Behind a wafer stage's pedestal, a bar carries the tubes and cable. This bracket holds the bar up. Positions are in mm from the pedestal's axis, x right and y to the rear; heights are from the insulating sheet that the bracket stands on.

Four M4 screws hold it down at y = 119.5 and x = −68, −25, 25 and 87. Each has an insulating bush of 6 mm diameter with a 10 mm flange, as the bracket must stay electrically apart from the stage. The pedestal's cover is open behind; its sides end at y = 133, with its top at height 62.5.

The bar is 26 wide and lies at height 77.5, from y = 192.5. M3 screws come down through it at x = −23 and 30.5, y = 205.5. A snagged tube may pull rearward with 20 N at height 155, x = −74. Quantity: 150 a year.

The path from foot to bar is a Z: in under the cover's open back, up behind it, then rearward. One folded sheet makes all three legs, so it is laser-cut from 3 mm 5052-H32, bent twice and nickel-plated.

The foot is 176.5 mm long and takes the four bushes in 6 mm holes. The upright's front face is at y = 134.5, 1.5 mm behind the cover. It keeps the full width to a height of 35 mm and then narrows to a 77 mm neck.

That step is where the tug bites: 20 N x 120 mm over a section modulus of 77 x 3² / 6 = 115 mm³ gives 21 MPa. Pulling 74 mm off the middle also twists the neck, with 3 x 20 N x 74 mm / (77 x 3²) = 6 MPa of shear. Both are far below what the sheet bears. The shelf ends at y = 213.5, 8 mm past the bar's screws, and is tapped M3 through its 3 mm. Both bends have a 3 mm inside radius. Four 3 mm holes in the upright stay spare.

CAD program (build123d, mm):

```python
"""Harness bracket."""

from build123d import *

SPARE_HOLE_D = 3
BUSH_D = 6
STAY_X0, STAY_X1, STAY_Y0, STAY_Y1, STAY_T, STAY_Z, STAY_WING_H, STAY_NECK = -82, 94.5, 112, 137.5, 3, 96, 35, 77
STAY_SCREWS = [(x, 119.5) for x in (-68, -25, 25, 87)]
STAY_HOLES = [(-45, 22.5), (-53, 22.5), (-63, 26), (-63, 19.5)]
SHELF_Y, SHELF_Z, SHELF_SCREWS = 213.5, 173.5, [(30.5, 205.5), (-23, 205.5)]
PITCH = {2: 0.4, 2.5: 0.45, 3: 0.5, 4: 0.7, 5: 0.8, 6: 1, 8: 1.25}
X, Y, Z = Vector(1, 0, 0), Vector(0, 1, 0), Vector(0, 0, 1)
CUT = Mode.SUBTRACT


def on(z, places):
    return [(x, y, z) for x, y in places]


def outline(corners):
    """A sketch through corners (u, v) or (u, v, radius)."""
    face = Face(Wire.make_polygon([c[:2] for c in corners]))
    for u, v, *r in corners:
        if r and r[0]:
            face = face.fillet_2d(r[0], [min(face.vertices(), key=lambda p: abs(p.X - u) + abs(p.Y - v))])
    return face


def prism(corners, start, end, way=Z, mode=Mode.ADD):
    """Extrudes a sketch of (x, y) along Z, of (x, z) along Y or of (y, z) along X."""
    plane = Plane.XY if way == Z else Plane.XZ if way == Y else Plane.YZ
    extrude(Pos(way * start) * (plane * outline(corners)), end - start, dir=way, mode=mode)


def rods(places, way, d, length, mode=Mode.ADD):
    with Locations(*[Plane(tuple(p), z_dir=way) for p in places]):
        Cylinder(d / 2, length, align=(Align.CENTER, Align.CENTER, Align.MIN), mode=mode)


def drill(places, way, d, depth):
    rods(places, way, d, depth, CUT)


def tap(places, way, size, depth, through=False):
    """Tapped holes; a blind one is drilled three pitches deeper."""
    drill(places, way, size, depth)
    if not through:
        drill(places, way, size - PITCH[size], depth + 3 * PITCH[size])


t, top = STAY_T, SHELF_Z - STAY_Z
foot = [(STAY_Y1 - t, t, t), (STAY_Y0, t), (STAY_Y0, 0), (STAY_Y1, 0, 2 * t)]
with BuildPart() as bracket:
    prism([*foot, (STAY_Y1, STAY_WING_H), (STAY_Y1 - t, STAY_WING_H)], STAY_X0, STAY_X1, X)
    prism([(STAY_Y1, STAY_WING_H), (STAY_Y1, top - t, t), (SHELF_Y, top - t), (SHELF_Y, top), (STAY_Y1 - t, top, 2 * t),
           (STAY_Y1 - t, STAY_WING_H)], -STAY_NECK / 2, STAY_NECK / 2, X)
    drill(on(0, STAY_SCREWS), Z, BUSH_D, t)
    drill([(x, STAY_Y1, z) for x, z in STAY_HOLES], -Y, SPARE_HOLE_D, t)
    tap(on(top, SHELF_SCREWS), -Z, 3, t, through=True)

result = bracket.part
```
